- Fixed on the rear of a hinged hopper lid, it stops the open lid at 100° and tells a slot sensor that the lid is shut.
- Datum: the hinge axis, lid shut; x from the lid's middle.
- The lid's top face is 5 mm above the axis and its tail ends 12 mm behind. Two M3 screws come up through it at x ±22, 2 mm behind the axis.
- The hopper's rear wall is 15 mm in front of the axis. Its lip stands out to 11 mm, from 6 to 10 mm below the axis.
- The sensor's slot is 10 mm wide, centred at x -53, and runs from 32.5 to 46 mm behind the axis. It senses 1.4 mm below the axis.
- The sensor must clear at about 2° of opening.
- The lid weighs about 0.4 kg and is thrown open by hand.
- Steam and washing; 800 a year.

One bent sheet can do both jobs, so stop and signal stay in step with the lid. I use 2 mm 304, laser-cut, bent and tumbled.

The plate lies on the lid, 100 mm wide, with two 3.4 mm holes. Behind the lid's tail it turns down to 12.5 mm below the axis. At 100° the end of this tab has swung under the hopper's lip and meets the rear wall, so the load spreads over 100 mm of edge.

From the tab's side a vane 6 mm high runs back to 44 mm behind the axis, 2 mm short of the slot's floor and with 4 mm free on each side. Its upper edge is level with the axis, 1.4 mm above the sensing line. As the lid opens the vane sinks: at the slot's middle, 39 mm behind the axis, by 39 x sin 2° = 1.4 mm, which frees the sensor.

The part in CadQuery (millimetres):

```python
"""Lid plate. Its tab stops the open lid, and carries the vane for the lid switch.

Drawn from the machine's origin, lid shut: y runs to the rear, z up, and the hinge axis lies at y 546, z 629.
"""

import cadquery as cq

LID_TOP = 634
LID_AXIS = (546, 629)
LID_TAIL = 558
LID_NUT_X = 22
LID_NUT_Y = 548

LID_PLATE_T = 2
VANE_X = -53
VANE_TIP = 590
VANE_W = 6

LID_TAB_Y, LID_TAB_Z = LID_TAIL + 2.75, 616.5

t, half = LID_PLATE_T, -VANE_X - 1.5 * LID_PLATE_T

# Folded sheet: bends have radius t inside and 2 t outside
plate = (
    cq.Workplane("YZ", origin=(-half, 0, 0))
    .moveTo(LID_NUT_Y - 12, LID_TOP)
    .lineTo(LID_NUT_Y - 12, LID_TOP + t)
    .lineTo(LID_TAB_Y - 1.5 * t, LID_TOP + t)
    .tangentArcPoint((2 * t, -2 * t), relative=True)
    .lineTo(LID_TAB_Y + t / 2, LID_TAB_Z)
    .lineTo(LID_TAB_Y - t / 2, LID_TAB_Z)
    .lineTo(LID_TAB_Y - t / 2, LID_TOP - t)
    .tangentArcPoint((-t, t), relative=True)
    .close()
    .extrude(2 * half)
)

# Vane, bent rearward from the end of the tab
vane = (
    cq.Workplane("XY", origin=(0, 0, LID_AXIS[1] - VANE_W))
    .moveTo(-half + 0.5, LID_TAB_Y - t / 2)
    .lineTo(-half, LID_TAB_Y - t / 2)
    .tangentArcPoint((-2 * t, 2 * t), relative=True)
    .lineTo(VANE_X - t / 2, VANE_TIP)
    .lineTo(VANE_X + t / 2, VANE_TIP)
    .lineTo(VANE_X + t / 2, LID_TAB_Y + 1.5 * t)
    .tangentArcPoint((t, -t), relative=True)
    .lineTo(-half + 0.5, LID_TAB_Y + t / 2)
    .close()
    .extrude(VANE_W)
    .faces(">Y")
    .edges("|X")
    .fillet(1)
)

holes = (
    cq.Workplane("XY", origin=(0, 0, LID_TOP))
    .pushPoints([(x, LID_NUT_Y) for x in (-LID_NUT_X, LID_NUT_X)])
    .circle(3.4 / 2)
    .extrude(t)
)

result = plate.union(vane).cut(holes)
```
